- A drone's arm folds at a hinge. This part locks the hinge straight and is worked by a gloved hand.
- Datum: the face where the two hinge halves butt, x outward along the arm.
- Inner half: 47.85 mm in diameter, then an M50 × 1.5 male thread from x = −17 to −26.
- Outer half: 47.85 mm in diameter to x = 22, then a 30° cone down to 44 mm. A groove 0.5 mm deep runs round it from x = 15.5 to 21.
- A bought clamping lever with an M5 stud and brass pad must bear in that groove, to stop the part from working loose.
- Unlocked, the part must slide outward clear of the hinge, over the 44 mm body and a 40 mm tube, to a stop ring at x = 81.
- Load: 57 N m of bending in flight, and bending the other way on the ground.
- On some arms a hose passes under the locked hinge, 42 mm or more below the axis.
- Dust and spray mist. 1,800 a year.

The hinge must be held all round, since its bending reverses, so the part is a threaded tube. It screws on the inner half and draws a 30° cone in its outer lip against the outer half. Nine millimetres of thread make six turns; then it slides free.

The grip has the same section all along, so it comes from an extrusion: 56 mm across, with 1 mm flutes for the fingers, a wing below that reaches 36 mm, and a flat pad on top. Sawn lengths are bored and threaded.

The 48 mm bore slides on the 47.85 mm heads, and the 44.3 mm lip passes the body. The weakest ring is the 50.4 mm relief behind the thread. Under the flutes its section modulus is about 3,700 mm³, so 57 N m gives 15 MPa.

An M5 thread through the pad, at x = 18.25, puts the lever over the middle of the groove. Anodising helps to keep the thread from wearing and seizing in dust.

The part in build123d (millimetres):

```python
"""Lock sleeve."""

import math
from build123d import *

SEAT_ANGLE = 30
HEAD_D = 47.85
INNER_HEAD = 17
OUTER_HEAD = 22
LOCK_THREAD = 50
THREAD_LENGTH = 9
LEVER_GROOVE = (15.5, 21, 0.5)  # from x, to x, depth: the lever's pad bears here, below the face on which the sleeve slides and beyond the fold's stop
SLEEVE_D, SLEEVE_BORE, SLEEVE_LIP, LIP_BORE, SLEEVE_RELIEF = 56, 48, 4.5, 44.3, 3
FLUTES, FLUTE_R, FLUTE_DEPTH, WING_WIDTH, WING_REACH, LEVER_X, LEVER_PAD = 16, 2.5, 1, 18, 36, sum(LEVER_GROOVE[:2]) / 2, 2
UP = (Align.CENTER, Align.CENTER, Align.MIN)


def sin(a):
    return math.sin(math.radians(a))


def cos(a):
    return math.cos(math.radians(a))


def tan(a):
    return math.tan(math.radians(a))


def outline(points, plane=Plane.XY):
    """A closed sketch through (u, v) or (u, v, corner radius)."""
    with BuildSketch(plane) as sketch:
        with BuildLine():
            Polyline(*[p[:2] for p in points], close=True)
        make_face()
        for p in points:
            if len(p) > 2 and p[2]:
                fillet(sketch.vertices().sort_by_distance((*p[:2], 0))[0], p[2])
    return sketch.sketch


def both_sides(points):
    """The points of the right half, then their mirror images."""
    return [*points, *[(-p[0], *p[1:]) for p in reversed(points) if p[0]]]


def bore(at, along, d, depth, point=False, mode=Mode.SUBTRACT):
    """A hole in the part being built; a blind one ends in the drill's point."""
    with Locations(Plane(at, z_dir=along)):
        Cylinder(d / 2, depth, align=UP, mode=mode)
        if point:
            with Locations((0, 0, depth)):
                Cone(d / 2, 0, d / 2 / tan(59), align=UP, mode=mode)


def seat_x(r):
    """Where the cone between the outer socket's head and the sleeve's lip has this radius."""
    return OUTER_HEAD + (HEAD_D / 2 - r) / tan(SEAT_ANGLE)


SLEEVE_FROM, SLEEVE_TO = -INNER_HEAD - THREAD_LENGTH, OUTER_HEAD + SLEEVE_LIP
SLEEVE_INSIDE = [(SLEEVE_FROM, LOCK_THREAD / 2 + 0.3), (SLEEVE_FROM + 0.3, LOCK_THREAD / 2), (-INNER_HEAD, LOCK_THREAD / 2), (-INNER_HEAD, LOCK_THREAD / 2 + 0.2),
                 (SLEEVE_RELIEF - INNER_HEAD, LOCK_THREAD / 2 + 0.2), (SLEEVE_RELIEF - INNER_HEAD, SLEEVE_BORE / 2),
                 (seat_x(SLEEVE_BORE / 2), SLEEVE_BORE / 2), (seat_x(LIP_BORE / 2), LIP_BORE / 2), (SLEEVE_TO, LIP_BORE / 2)]


def sleeve_section():
    """The extrusion: finger flutes all round, a pad on top for the lever, and a grip wing beneath."""
    r, w = SLEEVE_D / 2, WING_WIDTH / 2
    with BuildSketch() as sketch:
        Circle(r)
        add(outline(both_sides([(w + 6, -20), (w, -WING_REACH, 4)])))
        add(outline(both_sides([(w - 2, r + LEVER_PAD, 1), (w - 0.5, r - 4)])))
        with Locations(*[((r + FLUTE_R - FLUTE_DEPTH) * sin(a), (r + FLUTE_R - FLUTE_DEPTH) * cos(a)) for k in range(1, FLUTES) if abs((a := 360 * k / FLUTES) - 180) > 40]):
            Circle(FLUTE_R, mode=Mode.SUBTRACT)
    return sketch.sketch


with BuildPart() as sleeve:
    extrude(Plane.YZ.offset(SLEEVE_FROM) * sleeve_section(), SLEEVE_TO - SLEEVE_FROM, dir=(1, 0, 0))
    revolve(outline([(SLEEVE_FROM, 0), *SLEEVE_INSIDE, (SLEEVE_TO, 0)]), Axis.X, mode=Mode.SUBTRACT)
    bore((LEVER_X, 0, 0), (0, 0, 1), 5, SLEEVE_D)

result = sleeve.part
```
